- Fixes a springy drumstick to the left hand of a wind-up figure.
- The stick is a close-wound coil of 0.4 mm wire, 1.8 mm inside and 2.6 mm outside. It is twisted on and must stay on by its own grip.
- Datum: the face of the hand's steel plate, 0.5 mm thick. The stick stands square to it, and its tip ends 15.2 mm away. A round hole can be made to suit.
- Behind the plate a thin cover leaves 4.6 mm of room.
- It strikes a drum about twice a second. A hand lifting the toy may put 2 N on it.
- 50,000 a year, fitted with a bench press.

Two grips are needed, one in the plate and one in the coil. A headed C10C pin gives both, and it is soft enough to rivet.

A 1.8 mm tenon goes through the plate and is closed to a head 2.6 mm across and 0.35 mm high, well inside the cover. On the other face a collar, 3 mm across and 0.6 mm thick, takes the riveting force and squares the stick to the plate.

The nose is 1.86 mm thick, 0.06 mm over the coil's bore. Twisting the coil against its winding opens it; let go, it closes on the nose. A length of 3 mm takes about seven turns of wire.

With 2 N at the end of the stick's tip, the tenon sees at most 2 × 15.2/(π × 1.8³/32) = 53 MPa, and even soft C10C bears about 200 MPa before it yields. Size is therefore set by the coil, not by strength.

CAD program (OpenSCAD, mm):

```openscad
// Left stud. The stick's coil grips its plain round nose

$fn = 96;

PLATE = 0.5;  // thickness of the hand's plate
LEAD = 0.2;  // lead-in of pins and bores
STUD_COLLAR_D = 3;
STUD_COLLAR_H = 0.6;
STUD_NOSE_D = 1.86;
STUD_NOSE_L = 3;
TENON_D = 1.8;
RIVET_D = 2.6;
RIVET_H = 0.35;

module stud() {
    bottom = -PLATE - RIVET_H;
    top = STUD_COLLAR_H + STUD_NOSE_L;

    rotate_extrude()
        polygon([
            // riveted head
            [0, bottom],
            [RIVET_D / 2 - LEAD, bottom],
            [RIVET_D / 2, bottom + LEAD],
            [RIVET_D / 2, -PLATE],
            // tenon
            [TENON_D / 2, -PLATE],
            [TENON_D / 2, 0],
            // collar
            [STUD_COLLAR_D / 2, 0],
            [STUD_COLLAR_D / 2, STUD_COLLAR_H - LEAD],
            [STUD_COLLAR_D / 2 - LEAD, STUD_COLLAR_H],
            // nose
            [STUD_NOSE_D / 2, STUD_COLLAR_H],
            [STUD_NOSE_D / 2, top - LEAD],
            [STUD_NOSE_D / 2 - LEAD, top],
            [0, top]
        ]);
}

stud();
```
